Two of these stand side by side in a robot's wrist, 64 apart. Each carries a 15 mm cross shaft with a mitre gear on its inner end and a belt pulley on its outer end. That makes 2,000 a year.

Measured along the shaft from the point where the gear axes meet: the gear's hub ends at 44. The aluminium housing has a 56 bore from 90 to 118 and a flat seat at 118, with two M6 threads 78 apart, square to the line that joins the pair. The pulley starts at 124. The shaft runs in two sealed ball bearings, 15 × 32 × 9, and a 15 × 26 × 7 seal must keep the gear grease from the belts. Peak torque is 18 N m, which puts about 0.8 kN on the gear's teeth, 22 from the datum. Gear and bearings must go in as one unit, built on the bench.

Gear and pulley both overhang, so the bearings go as far apart as the space allows: one at each end of an 80 mm sleeve, with 71 mm between their middles. The inner one then carries about 1.1 kN from the teeth at peak torque.

The sleeve is turned from C45. More than half of it stands free inside the housing, and steel keeps the bearing seats true there. Both seats are 31.99 mm, a light press fit, with shoulders facing outwards. Between them the bore is 26 mm, which is also the seal's seat, so the seal sits just behind the outer bearing.

Outside it is 55.94 mm, to slide into the 56 bore. The flange is 6 mm thick and 92 mm across, and ends flush with the outer bearing. Two round flanges would overlap at 64 mm, so each has two flats 60 mm apart, which leaves 4 mm between neighbours. The two screw holes lie in the long direction.

CAD program (OpenSCAD, mm):

```openscad
// Long cartridge.

$fn = 96;

CHAMFER = 0.5;
BEARING_FIT = 0.012;
SLIP = 0.06;

MITRE_BACK = 44;
CARTRIDGE_D = 56;
LONG_SEAT = 118;
CARTRIDGE_LUG = 6;
CARTRIDGE_SPAN = 78;
INNER_D = 15;
CROSS_SEAL = [INNER_D, 26, 7];

FLANGE_D = 92;
FLAT = 30;  // from the axis to each flat of the flange
HOLE_D = 6.6;
eps = 0.5;

// Revolves a closed outline of [diameter, height].
module spun(outline)
    rotate_extrude($fn = 192)
        polygon([for (p = outline) [p[0] / 2, p[1]]]);

// A sleeve for two 6002 bearings behind a mitre gear; z from the gear's apex.
module cartridge(seat) {
    end = seat + CARTRIDGE_LUG;
    body = CARTRIDGE_D - SLIP;
    bearing = 32 - BEARING_FIT;
    seal = CROSS_SEAL[1];
    c = CHAMFER;

    difference() {
        spun([
            // outside, upwards
            [body - 2 * c, MITRE_BACK],
            [body, MITRE_BACK + c],
            [body, seat],
            [FLANGE_D - 2 * c, seat],
            [FLANGE_D, seat + c],
            [FLANGE_D, end - c],
            [FLANGE_D - 2 * c, end],
            // bore, downwards
            [bearing + 2 * c, end],
            [bearing, end - c],
            [bearing, end - 9],
            [seal + 2 * c, end - 9],
            [seal, end - 9 - c],
            [seal, MITRE_BACK + 9 + c],
            [seal + 2 * c, MITRE_BACK + 9],
            [bearing, MITRE_BACK + 9],
            [bearing, MITRE_BACK + c],
            [bearing + 2 * c, MITRE_BACK]
        ]);

        // flats on the flange
        for (a = [0, 180])
            rotate([0, 0, a])
                translate([FLAT, -52, seat - eps])
                    cube([26, 104, CARTRIDGE_LUG + 2 * eps]);

        // screw holes
        for (side = [-1, 1])
            translate([0, side * CARTRIDGE_SPAN / 2, seat - eps])
                cylinder(d = HOLE_D, h = CARTRIDGE_LUG + 2 * eps);
    }
}

cartridge(LONG_SEAT);
```
